A coil spring holds the outlet cone of our fruit press shut. We need the piece that supports the spring's far end, 60 a year. It stands still round a turning 60 mm shaft.

Measure from the face the spring rests on, toward the cone. The spring is 115 mm outside, 85 inside and 180 long as fitted. The cone's hub, 80 mm across, ends at 135 and must be stopped solidly after 40 mm of travel. An acetal bush guides your part on the shaft. It is 70.1 mm outside and 65 long, including a flange 98 mm across and 5 thick at the end away from the cone. Behind that flange lies a greased thrust bearing, 100 mm across and 19 thick, centred by the nut behind it. A cover leaves 172 mm of diameter.

The spring reaches 4,780 N at the stop. Wash water splashes in.

One turned piece does three jobs here: it seats the spring, stops the cone and shelters the bearing. It is 304, bored and turned from hollow bar.

A sleeve of 80 mm outside reaches 95 mm from the spring's face, exactly where the cone's hub arrives after 40 mm. It also guides the coils, with 2.5 mm of play inside them. Even the full 4,780 N on its 1,180 mm² would be only 4 MPa.

The spring rests on a 118 mm shoulder, 10 mm thick. Behind it a cup 24 mm deep holds the bush's flange and the bearing, 5 + 19 mm, keeps the grease in and sheds water. Its 101 mm bore leaves the bearing free to centre on the nut.

The bush presses into a 70 mm bore, with a chamfer to lead it in.

The part in FreeCAD (millimetres):

```python
"""Spring seat. Its sleeve guides the spring and stops the cone; its cup shields the thrust bearing and keeps the grease in.

z = 0 is the cup's floor, 10 mm behind the face that the spring rests on; z points toward the cone.
"""

import FreeCAD as App
import Part
from FreeCAD import Vector

NOSE_Y = -26
FLOOR_Y = -115
CONE_WEB = 15
HUB_D = 80
CONE_TRAVEL = 40
BUSH_D, BUSH_L, BUSH_FLANGE_T = 70, 65, 5
SPRING_L = 180
SEAT_D = 118
SEAT_T = 10
THRUST_D = 100
THRUST_T = 19
CUP_L = BUSH_FLANGE_T + THRUST_T


def turned(*profile):
    """A round piece about z from the (diameter, z) corners of its section."""
    points = [Vector(d / 2, 0, z) for d, z in profile]
    section = Part.Face(Part.makePolygon(points + points[:1]))
    return section.revolve(Vector(0, 0, 0), Vector(0, 0, 1), 360)


SKIRT_L = NOSE_Y - FLOOR_Y
CONE_BACK, CONE_END = SKIRT_L + CONE_WEB, SKIRT_L + BUSH_L - BUSH_FLANGE_T
SEAT_L = SEAT_T + SPRING_L - (CONE_END - CONE_BACK) - CONE_TRAVEL
SEAT_PROFILE = [(HUB_D - 2, SEAT_L), (HUB_D, SEAT_L - 1), (HUB_D, SEAT_T), (SEAT_D, SEAT_T), (SEAT_D, -CUP_L)]
SEAT_BORE = [(THRUST_D + 1, -CUP_L), (THRUST_D + 1, 0), (BUSH_D + 2, 0), (BUSH_D, 1), (BUSH_D, SEAT_L)]

result = turned(*SEAT_PROFILE, *SEAT_BORE)
Part.show(result)
```
